I need the rim that holds a work lamp's acrylic window against its housing. A loader has a left and a right lamp, mirror images, so two rims a year.

Seen from one face, in mm from the head's middle and its base, the 3 mm window has its corners at (62, 205), (165, 84), (240, 76), (332, 110), (324, 215) and (240, 255), each rounded to 6. The housing has M4 threads at (76.2, 200.7), (239, 84.2) and (316.4, 209.8); the screws are 16 long and should enter about 9 mm. The housing's own rim behind the window is 16 wide. The lamp is a circle of 88 about (222, 165) and must shine through freely. Acrylic cracks if it's squeezed at single points. It's outdoors, and gets hosed down.

The screws must not press on the acrylic directly, so the rim is a closed flat ring that spreads their force. It follows the window's outline and is 16 mm wide, like the housing's rim behind it, so the acrylic is squeezed between two equal bands and never bent.

Thickness follows from the screws: 16 mm less 9 in the thread and 3 of window leaves 4 mm. I cut it by laser from 5052-H32 sheet, which doesn't rust at the cut edges when the paint chips.

The three holes are 4.5 mm, with their centres 8 mm from the edges, so 5.7 mm of metal remains outside them. The opening's corners have a 4 mm radius, and its edge stays more than 20 mm clear of the lamp's circle.

I leave the holes plain, without countersinks. The ring then has no front or back, and turned over it fits the other lamp.

The part in OpenSCAD (millimetres):

```openscad
// Lamp bezel.

$fn = 96;

CLEAR = 4.5;  // M4
POD = [[62, 205], [165, 84], [240, 76], [332, 110], [324, 215], [240, 255]];  // the window's corners: x from the head's middle, y up from its base
BEZEL_T = 4;
BEZEL_W = 16;
eps = 0.01;

// The unit normal to the left of the way from a to b.
function left(a, b) = [a.y - b.y, b.x - a.x] / norm(b - a);

// The counterclockwise loop with its sides moved inwards.
function inset(loop, distance) = [
    for (i = [0 : len(loop) - 1])
        let (
            n = len(loop),
            p = loop[i],
            before = left(loop[(i + n - 1) % n], p),
            after = left(p, loop[(i + 1) % n])
        )
        p + distance * (before + after) / (1 + before * after)
];

BEZEL_INSET = inset(POD, BEZEL_W / 2);
BEZEL_SCREWS = [for (i = [0 : 2 : len(POD) - 1]) BEZEL_INSET[i]];

module rounded(points, radius) {
    offset(r = radius)
        offset(delta = -radius)
            polygon(points);
}

difference() {
    linear_extrude(BEZEL_T)
        rounded(POD, 6);

    translate([0, 0, -eps])
        linear_extrude(BEZEL_T + 2 * eps) {
            rounded(inset(POD, BEZEL_W), 4);
            for (p = BEZEL_SCREWS)
                translate(p)
                    circle(d = CLEAR);
        }
}
```
